A ring is needed to hold down the outer race of a dial bearing and to carry the seal above it. Heights are from the housing's top face.
- The race is 120 outside and stands 2 mm above the face. It must be clamped firmly.
- The housing's boss is 144 across, with twelve tapped M4 on 133 mm.
- An O-ring lies round the race in the housing's face and needs a flat lid.
- The seal is 90 x 110 x 8 and is pressed in from above; a 90 mm neck turns in it.
- A rotating flange, 120 across, passes over the race and the seal at 13 mm.
- The bearing may be tipped by 210 N m and lifted by 930 N.

To be sure that the screws clamp the race, the ring must never bottom on the housing. Its underside is recessed 1.7 mm for a race that stands 2 mm proud, which leaves a 0.3 mm gap.

The tipping moment adds about 4 × 210/(12 × 0.133) = 530 N to the worst M4 screw, and the lift about 80 N. At 2 N m of tightening each already holds roughly 2,500 N, so the joint stays closed.

The flange is 7 mm thick with the heads sunk 4 mm. Inside the screws a 120 mm hub rises to 12 mm above the ring's underside, enough for the full width of the seal. With the gap, its top stands 12.3 mm above the housing, still 0.7 mm below the turning flange. The seal stops on a 2 mm ledge, and the same ledge presses on the race. Hollow C45 bar wastes little in turning; the ring is then drilled and blackened.

CAD program (OpenSCAD, mm):

```openscad
// Retainer, seal side up. The rim's underside lies on z = 0,
// which is 0.3 mm (NIP) above the housing's top face once the race is clamped.

$fn = 96;

CLEARANCE = 4.5;  // M4
COUNTERBORE = 8;
EDGE = 0.5;  // chamfer on turned edges
CROSS_OD = 120;
CROSS_W = 16;
TABLE_SEAL = [90, 110, 8];
SEAL_STOP = 2;  // ledge behind a lip seal
BOSS_D = 144;
BOSS_Y = 58;
CROSS_Y = 44;
NIP = 0.3;
RETAINER_T = 7;
RETAINER_HUB = 120;
RETAINER_H = 12;
RETAINER_PCD = 133;
RETAINER_SINK = 4;
RETAINER_LAP = CROSS_Y + CROSS_W - BOSS_Y - NIP;
RETAINER_SCREWS = 12;

eps = 0.01;

// A solid of revolution about z, from [radius, z] corners.
module turned(half_section) {
    rotate_extrude($fn = 360)
        polygon(half_section);
}

// Evenly spaced places, straddling the axes.
module circle_of(pcd, count) {
    for (k = [0 : count - 1])
        rotate([0, 0, (180 + 360 * k) / count])
            translate([pcd / 2, 0, 0])
                children();
}

// Cutter for a counterbored hole, down from z = 0.
module counterbored(sink, depth) {
    translate([0, 0, -depth - eps])
        cylinder(d = CLEARANCE, h = depth + 2 * eps);
    translate([0, 0, -sink])
        cylinder(d = COUNTERBORE, h = sink + eps);
}

module retainer() {
    rim = BOSS_D / 2;
    hub = RETAINER_HUB / 2;
    seal = TABLE_SEAL[1] / 2;
    ring = CROSS_OD / 2;
    lap = RETAINER_LAP;
    floor_z = RETAINER_H - TABLE_SEAL[2];

    difference() {
        turned([
            [ring, 0],
            [rim - EDGE, 0],
            [rim, EDGE],
            [rim, RETAINER_T - EDGE],
            [rim - EDGE, RETAINER_T],
            [hub, RETAINER_T],
            [hub, RETAINER_H - EDGE],
            [hub - EDGE, RETAINER_H],
            [seal + EDGE, RETAINER_H],
            [seal, RETAINER_H - EDGE],
            [seal, floor_z],
            [seal - SEAL_STOP, floor_z],
            [seal - SEAL_STOP, lap],
            [ring, lap]
        ]);
        translate([0, 0, RETAINER_T])
            circle_of(RETAINER_PCD, RETAINER_SCREWS)
                counterbored(RETAINER_SINK, RETAINER_T);
    }
}

retainer();
```
